A rocker on an inspection robot needs a fixed pivot on the 8 mm steel floor plate. The rocker is 36 mm thick and 56 mm high, centred on the pivot, and swings ±3.5° about a hardened pin 16 mm in diameter and 70 mm long. The pin's axis lies 52 mm above the plate, across the robot. Measured from the point under the middle of the pin, two M8 × 20 screws come up through the plate 24 mm to either side along the pin. Two 6 mm dowels stand 8 mm out of the plate, 27 mm along the pin and 13 mm across it, at opposite corners: the rear one toward the robot's right, the front one toward its left. The load is 950 N upward, 17 mm outboard of the middle. Wet dust gets in. The yearly need is 60.

I make this a fork with two lugs, milled from 6061-T6 bar. A single lug would leave the offset load to bend the pin. The block is 40 × 70 × 72 mm and the slot 36.6 mm wide, which gives the rocker 0.6 mm of side play and leaves lugs 16.7 mm thick.

The outboard lug takes 950 / 2 + 950 × 17 / 53.3 = 780 N, or 2.9 MPa on the pin's bore. The lug thickness therefore follows from the pin's 70 mm length, not from strength. Each M8 hole ends about 19 mm up, under the solid metal of its lug.

The slot's floor is 20 mm above the plate. At full swing the rocker's edge comes down to 29.3 mm below the pivot, and 2.7 mm remain.

Both lugs are reamed in line at 15.96 mm, so the pin presses in and the rocker turns on it. The dowel holes are 6.05 mm and 10 mm deep, a sliding fit that sets the wheel's direction while the screws only clamp.

The part in CadQuery (millimetres):

```python
"""Pivot block. Its origin is on the plate, under the middle of the pin; x points to the robot's rear and y to its right."""

import math
import cadquery as cq

SKIRT_Z = 40
BASE_T = 8
FLOOR_Z = SKIRT_Z + BASE_T
WHEEL_D = 200
ARM_T = 36
PIVOT_D = 16
PIVOT_BLOCK = (40, 70, 72)
PIVOT_SLOT_Z = 20
DOWEL = (6, 16)
PIVOT_DOWEL = (13, 27)
PITCH = {3: 0.5, 4: 0.7, 5: 0.8, 6: 1, 8: 1.25, 10: 1.5, 12: 1.75}
BOTH = (-1, 1)


def drilled(points, d, depth, tap=0, tap_depth=0):
    """Blind holes, upwards from the base. depth is that of the full diameter; each ends in the drill's point."""
    mouth = [(tap / 2, 0), (tap / 2, tap_depth), (d / 2, tap_depth)] if tap else [(d / 2, 0)]
    profile = [(0, 0), *mouth, (d / 2, depth), (0, depth + 0.3 * d)]
    cutter = cq.Workplane("XZ").polyline(profile).close().revolve(360, (0, 0), (0, 1)).val()
    return cq.Workplane("XY").pushPoints(points).eachpoint(lambda loc: cutter.moved(loc))


def tapped(points, m, depth):
    pitch = PITCH[m]
    return drilled(points, round(m - pitch, 2), depth + 2.5 * pitch, m, depth)


def dowel_holes(points):
    """Reamed holes in which the dowels slide."""
    d, length = DOWEL
    return drilled(points, d + 0.05, length / 2 + 2)


SCREW_M, SCREW_LENGTH = 8, 20
PIVOT_SCREWS = [(0, j * 24) for j in BOTH]
PIVOT_DOWELS = [(j * PIVOT_DOWEL[0], j * PIVOT_DOWEL[1]) for j in BOTH]
PIVOT_SLOT = ARM_T + 0.6

slot = (
    cq.Workplane("XY", origin=(0, 0, PIVOT_SLOT_Z))
    .box(PIVOT_BLOCK[0], PIVOT_SLOT, PIVOT_BLOCK[2] - PIVOT_SLOT_Z, centered=(True, True, False))
)
pin_hole = (
    cq.Workplane("XZ", origin=(0, 0, WHEEL_D / 2 - FLOOR_Z))
    .circle((PIVOT_D - 0.04) / 2)
    .extrude(PIVOT_BLOCK[1] / 2 + 1, both=True)
)

result = (
    cq.Workplane("XY")
    .box(*PIVOT_BLOCK, centered=(True, True, False))
    .cut(slot)
    .cut(tapped(PIVOT_SCREWS, SCREW_M, math.ceil(SCREW_LENGTH - BASE_T + 1.5 * PITCH[SCREW_M])))
    .cut(dowel_holes(PIVOT_DOWELS))
    .cut(pin_hole)
)
```
